Leads to the tilting part of our cooker need something to be tied to, so that the swinging doesn't drag on their ends. The fullest bundle is three leads of 8 mm and one of 5 mm, side by side, 29 mm across.

The same piece should serve three kinds of place: a post face 40 mm wide, of which the middle 34 mm are flat between rounded corners, a flat plate, and the inside of a cylinder of 333.8 mm radius with the leads running along its axis. In the cylinder there are only 20 mm before the next sheet. All three surfaces are 304 stainless. Allow 50 N of pull away from the surface, and up to 180 °C near the heated drum. At seven a machine that makes 1400 a year, so it should be quick to fix and have no loose bits.

I make it a small bridge that the leads pass under and are tied to. Inside it is 30 mm wide, for the 29 mm bundle, and 11.5 mm high, which leaves 3.5 mm over an 8 mm lead for the tie. Outside it measures 33 x 13 mm, so it fits on the post's 34 mm flat, if it is centred to 0.5 mm, and within the 20 mm in the cylinder.

Its two legs end in straight edges, 29 mm long between their rounded corners and parallel to the leads. On a flat face they stand flat, and in the cylinder they run along its axis, so they touch over their full length there too. That lets one shape weld on in all three places.

The material is 1.5 mm 304 sheet, laser-cut and bent twice with a 1.5 mm inside radius. A 50 N pull in the middle of the bridge gives about 35 MPa, and neither heat nor water troubles it.

If the cut edges at both ends of the bridge were left sharp, the swinging leads would chafe through their sheaths there. These edges are rounded to a 0.5 mm radius on both faces of the flat blank, before it is bent. The feet stay square for the weld.

The part in CadQuery (millimetres):

```python
"""Cleat."""

import cadquery as cq

SHEET = 1.5
CLEAT = (33, 30, 13)
EDGE_R = 0.5  # on the cut edges that the leads rub on; rounded on the flat blank

width, length, height = CLEAT
inside = (
    cq.Workplane("XY")
    .box(width - 2 * SHEET, length, height - SHEET, centered=(True, True, False))
    .edges("|Y and >Z")
    .fillet(SHEET)
)
result = (
    cq.Workplane("XY")
    .box(width, length, height, centered=(True, True, False))
    .edges("|Y and >Z")
    .fillet(2 * SHEET)
    .cut(inside)
    .faces("<Y or >Y")
    .edges("not <Z")
    .fillet(EDGE_R)  # both ends, but not the feet
)
```
